Two bearings under the seat of a powered chair carry the shaft of its parking stand. A hand lever turns the shaft through 65 degrees a few times a day.

From the shaft's centre:
- the underside of the 4 mm steel seat plate is 42 mm above, with countersunk 5.5 mm holes 20 mm ahead of and behind the shaft;
- the shaft is 20 mm and runs in a bought flanged bush, 23 mm outside, reaching 10 mm into its bore, flange 1.5 mm thick;
- steel ribs hang from the plate 35 mm ahead and behind;
- a crank turns 14.5 mm outboard of the hole line, and a rubber buffer on it reaches back inboard and swings from ahead of the bearing to below it, 38.5 mm from the shaft's centre at the nearest.

The worse bearing takes 2.45 kN, of which 2.16 kN is upward and 1.16 kN rearward. The seat plate is welded and not quite flat. 3,000 a year.

The load mostly presses the bearing against the seat plate, so a plain block does. The rearward 1.16 kN acts 42 mm below the plate and tips the block with 49 N m. A block 60 mm long resists that with the upward load alone, 2.16 kN × 30 mm = 65 N m, and the screws aren't pulled.

It is sawn from 25 mm thick 6061 flat bar, 63 mm high. That leaves 5 mm to each rib, and 2 mm to the crank, of which the bush's flange takes 1.5. The lower front corner lies 36.6 mm from the shaft's centre, so the crank's buffer passes it with 1.9 mm to spare. Aluminium saws and taps quickly and gives the M5 screws 14 mm of thread.

What matters is that the bore lies parallel to the plate at the right height. The top is therefore faced first, and bore and threads are made from it in one jig. That face stays unpainted. The 23 mm bore runs right through, so one reamer pass finishes it and the bush can go in from either side.

CAD program (build123d, mm):

```python
"""Bearing block."""

import math
from build123d import *

Y = Vector(0, 1, 0)
Z = Vector(0, 0, 1)
SIDES = (-1, 1)  # behind the shaft, ahead of it
PITCH = {3: 0.5, 4: 0.7, 5: 0.8, 6: 1, 8: 1.25}  # metric coarse threads
SEAT_Z = 497
SEAT_T = 4
SEAT_UNDER = SEAT_Z - SEAT_T
SHAFT_Z = 451
BLOCK_L, BLOCK_T, BLOCK_UNDER, BLOCK_SCREW_X = 60, 25, 21, 20
BUSH_OD = 23


def tan(degrees):
    return math.tan(math.radians(degrees))


def anticlockwise(corners):
    area = sum(a[0] * b[1] - b[0] * a[1] for a, b in zip(corners, corners[1:] + corners[:1]))
    return corners if area > 0 else corners[::-1]


def outline(*corners):
    """A sketch through the corners (x, y) or (x, y, radius)."""
    corners = anticlockwise(list(corners))
    with BuildSketch() as sketch:
        Polygon(*[c[:2] for c in corners], align=None)
        for c in corners:
            if len(c) > 2:
                fillet(sketch.vertices().sort_by_distance((c[0], c[1], 0))[0], c[2])
    return sketch.sketch


def oblong(x0, x1, y0, y1, *radius):
    return [(x0, y0, *radius), (x1, y0, *radius), (x1, y1, *radius), (x0, y1, *radius)]


def turned(*profile):
    """The solid that the profile (radius, z) sweeps about z."""
    with BuildPart() as part:
        revolve(Plane.XZ * outline(*profile), Axis.Z)
    return part.part


def pointing(at, way):
    """The place of a part whose own z points that way."""
    return Plane(at, z_dir=way).location


def plain(at, along, d, depth, **more):
    return dict(at=tuple(Vector(at)), along=tuple(Vector(along)), d=d, depth=depth, **more)


def tapped(at, along, size, thread):
    """A blind tapped hole."""
    return plain(at, along, round(size - PITCH[size] + 0.01, 1), thread + 2.5 * PITCH[size] + 0.3 * size, tap=size, tap_depth=thread)


def reamed(at, along, d, wall):
    return plain(at, along, round(d - 0.3, 1) if d < 13 else math.ceil(2 * d - 1.1) / 2, wall + 0.3 * d + 2, ream=d)


def drilled(holes):
    """What the drills, taps, reamers and countersinks of these holes take away."""
    tools = []
    for hole in holes:
        r, depth = hole.get("ream", hole["d"]) / 2, hole["depth"]
        mouth = [(0, 0), (r, 0)]
        if "tap" in hole:
            mouth = [(0, 0), (hole["tap"] / 2, 0), (hole["tap"] / 2, hole["tap_depth"]), (r, hole["tap_depth"])]
        if "countersink" in hole:
            mouth = [(0, 0), (hole["countersink"] / 2, 0), (r, hole["countersink"] / 2 - r)]
        tools.append(pointing(hole["at"], hole["along"]) * turned(*mouth, (r, depth - r * tan(31)), (0, depth)))
    return tools


BLOCK_H = SEAT_UNDER - SHAFT_Z
BLOCK_HOLES = [reamed((0, -BLOCK_T / 2, 0), Y, BUSH_OD, BLOCK_T), *[tapped((s * BLOCK_SCREW_X, 0, BLOCK_H), -Z, 5, 14) for s in SIDES]]

with BuildPart() as block:
    extrude(Plane.XZ * outline(*oblong(-BLOCK_L / 2, BLOCK_L / 2, -BLOCK_UNDER, BLOCK_H)), BLOCK_T / 2, both=True)
    add(drilled(BLOCK_HOLES), mode=Mode.SUBTRACT)

result = block.part
```
